A motor's power connector sits on a small metal box, and the box sits on the motor's frame. Both joints need the same seal.

- Joint faces: square, 45.5 mm at the box and 44.5 mm at the connector's flange.
- Four M3 screws on a 34.9 mm square, in tapped holes that run right through the frame's wall into the motor. Round each, a bare metal land of 3.5 mm radius must touch the other part to carry earth; the lands hold the joint 0.8 mm open elsewhere.
- Under the connector the box has a 35.5 mm round hole.
- On the frame side the box is a wall about 3 mm thick, with screw bosses of 5.5 mm radius in its corners.
- IP67 against coolant; about 110 °C.
- 6,000 a year.

The lands must stay bare, so the seal has to pass inside them. That makes it a closed ring with a scooped corner at each screw, and the screws stay outside the ring. Their threads still lead through the frame's wall into the motor, where the gasket can't stop coolant, so the screws must go in with thread locker all round the thread to seal it.

It is cut on a steel-rule die from 1 mm FKM sheet, which stands coolant and 110 °C. In the 0.8 mm gap it is squeezed by 20%, and the lands set that whatever the screws' torque.

The outside is 44.5 mm square. Its corner scoops have a 3.7 mm radius about each screw, 0.2 more than the lands. The web is 3.1 mm wide all round, so its inner edge just clears the 35.5 mm hole at the diagonals. On the frame side it bears on the wall and on the inner part of each boss. One shape serves both joints.

The model, in build123d:

```python
"""Box gasket. A ring that passes inside the box's lands."""

from build123d import *

BOX_LAND_R, BOX_LAND_PLAY = 3.5, 0.2  # bare lands round the screws earth the box and the receptacle, and set the gaskets' squeeze
GASKET_T = 1
GASKET_WEB = 3.1
POWER_FLANGE = 44.5
POWER_HOLES = 34.9


def square_opening(width, pitch, boss):
    """A square less the four screw bosses in its corners."""
    with BuildSketch() as opening:
        Rectangle(width, width)
        with GridLocations(pitch + 2 * boss, pitch + 2 * boss, 2, 2):
            RectangleRounded(4 * boss, 4 * boss, boss, mode=Mode.SUBTRACT)
        fillet([v for v in opening.vertices() if max(abs(v.X), abs(v.Y)) > width / 2 - 0.01], 1.2)
    return opening.sketch


notch = BOX_LAND_R + BOX_LAND_PLAY
with BuildPart() as gasket:
    with BuildSketch():
        add(square_opening(POWER_FLANGE, POWER_HOLES, notch))
        add(square_opening(POWER_FLANGE - 2 * GASKET_WEB, POWER_HOLES, notch + GASKET_WEB), mode=Mode.SUBTRACT)
    extrude(amount=GASKET_T)

result = gasket.part
```
